- Job: upper arm of a parallelogram that keeps a pallet truck's rising frame upright.
- Two 20 mm pins, 145.4 mm apart. Each runs in a dry bush, 23 mm outside and 20 long, pressed into this part.
- At each end the part sits between two lugs, 26 mm face to face. Shims take up what it leaves.
- Motion: from 22° below level to 25° above, with every lift.
- On the way it passes a window in an 8 mm wall. The wall lies 74 to 82 mm from the rising frame's pin; the window is 26 mm wide and reaches from 72 below that pin to 66 above.
- Load: about 1.5 kN along the link, an estimate.
- Indoors; 600 a year.

With 1.5 kN the load hardly counts: an eye with 10.5 mm of steel on each side of the bore sees 1,500 / (2 × 10.5 × 20) = 4 MPa. Bushes and window set the sizes.

The link is 20 mm thick, so each bush is held over its full length. That leaves 3 mm a side between the lugs for the errors of welding and paint, and shims fill it.

The outline is a straight bar with round ends of 22 mm radius. At both ends of its swing it clears the window by about 9 mm.

It is laser-cut from S355 plate, and the two 23 mm bores are then reamed to H7 for the press fit. A 0.5 mm lead-in at both faces starts the bushes straight.

CAD program (CadQuery, mm):

```python
"""Upper link, as it lies with the forks down. The origin is the pin on the frame that doesn't rise; the rising frame's pin is at x -135, z -54.
HEEL_PIN and LEVER_PIN are the (x, z) of the lower arm's pins: the link is parallel to that arm and has the same pin distance."""

import math
import cadquery as cq

LEAD_IN = 0.5  # the chamfer at both ends of a pivot's bore
HEEL_PIN = (140, 40)
LEVER_PIN = (275, 94)
BUSH_S = 23
LINK_T = 20

far = (HEEL_PIN[0] - LEVER_PIN[0], HEEL_PIN[1] - LEVER_PIN[1])
link = (
    cq.Workplane("XZ")
    .workplane(offset=-LINK_T / 2)
    .pushPoints([(far[0] / 2, far[1] / 2)])
    .slot2D(math.hypot(*far) + 2 * 22, 2 * 22, math.degrees(math.atan2(-far[1], -far[0])))
    .pushPoints([far, (0, 0)])
    .circle(BUSH_S / 2)
    .extrude(LINK_T)
    .edges(cq.selectors.RadiusNthSelector(0))
    .chamfer(LEAD_IN)
)

result = link
```
